Each of two lifting arms on a park robot is a 60 × 45 mm aluminium tube with 2 mm walls and corners of 4 mm radius outside, 2 mm inside, and needs an end that joins it to a turning shaft. The shaft is 20 mm in diameter, with a 6 mm wide, 56 mm long round-ended key standing 2.5 mm proud; along it, a spacer and an end washer hold the part between faces 60 mm apart. From the shaft's axis, the tube's mouth is at 26 mm, a 20 mm cable hole in its broad side begins at 37.5 mm, and 40 mm are free below; a person leaning on the robot's head sends up to 92 N m through each arm, outdoors, and 200 ends are needed a year.

The end must weld to an aluminium tube and still hold a key, so it is milled from 6061-T6. The key's force is 92 / 0.010 = 9.2 kN. On 50 mm of straight key, 2.5 mm high, that presses with 74 MPa. Welding softens this alloy, so the keyway lies in the round end, on the far side of the bore from the weld.

A 55.6 × 40.6 mm spigot enters the tube with 0.2 mm play a side and locates it for welding. It is 10 mm long and stops 1.5 mm short of the cable hole. A pocket, 19 mm deep, takes out metal and leaves 7 mm over the bore.

The body is 60 mm wide to fill the space on the shaft, and rounded to 22.5 mm radius so that it swings freely. The 20 mm bore is finished after welding, when the arm no longer moves.

The model, in CadQuery:

```python
"""Arm hub."""

import cadquery as cq

KEY = 6
KEY_HUB = 2.8
LEAD_IN = 0.5
ARM_W = 60
ARM_T = 45
ARM_R = 4
ARM_WALL = 2
HUB_L = 26
SPIGOT_L = 10
SPIGOT_PLAY = 0.2
SPIGOT_POCKET = (48, 33, 6.5)
SPIGOT_POCKET_DEPTH = 19
ROOT_D = 20


def rounded_rect(width, height, radius):
    return cq.Sketch().rect(width, height).vertices().fillet(radius)


def keyway(d, length):
    """Along a hub's bore, toward the hub's -z, away from the tube."""
    depth = d / 2 + KEY_HUB
    return cq.Workplane("XY", origin=(0, 0, -depth)).box(length, KEY, depth, centered=(True, True, False))


SPIGOT = (ARM_W - 2 * ARM_WALL - 2 * SPIGOT_PLAY, ARM_T - 2 * ARM_WALL - 2 * SPIGOT_PLAY, ARM_R - ARM_WALL)


def arm_end(length):
    """Round about x, with its spigot toward +z."""
    end = (
        cq.Workplane("YZ")
        .moveTo(-ARM_T / 2, length)
        .lineTo(-ARM_T / 2, 0)
        .threePointArc((0, -ARM_T / 2), (ARM_T / 2, 0))
        .lineTo(ARM_T / 2, length)
        .close()
        .extrude(ARM_W / 2, both=True)
        .faces("<X or >X")
        .edges("not >Z")
        .fillet(ARM_R)
    )
    spigot = (
        cq.Workplane("XY", origin=(0, 0, length))
        .placeSketch(rounded_rect(*SPIGOT))
        .extrude(SPIGOT_L)
    )
    pocket = (
        cq.Workplane("XY", origin=(0, 0, length + SPIGOT_L))
        .placeSketch(rounded_rect(*SPIGOT_POCKET))
        .extrude(-SPIGOT_POCKET_DEPTH)
    )
    return end.union(spigot).cut(pocket)


def make_arm_hub():
    bore = cq.Workplane("YZ").circle(ROOT_D / 2).extrude(ARM_W / 2, both=True)
    return (
        arm_end(HUB_L)
        .cut(bore)
        .faces("<X or >X")
        .edges("%CIRCLE")
        .edges(cq.selectors.RadiusNthSelector(0))
        .chamfer(LEAD_IN)
        .cut(keyway(ROOT_D, ARM_W))
    )


result = make_arm_hub()
```
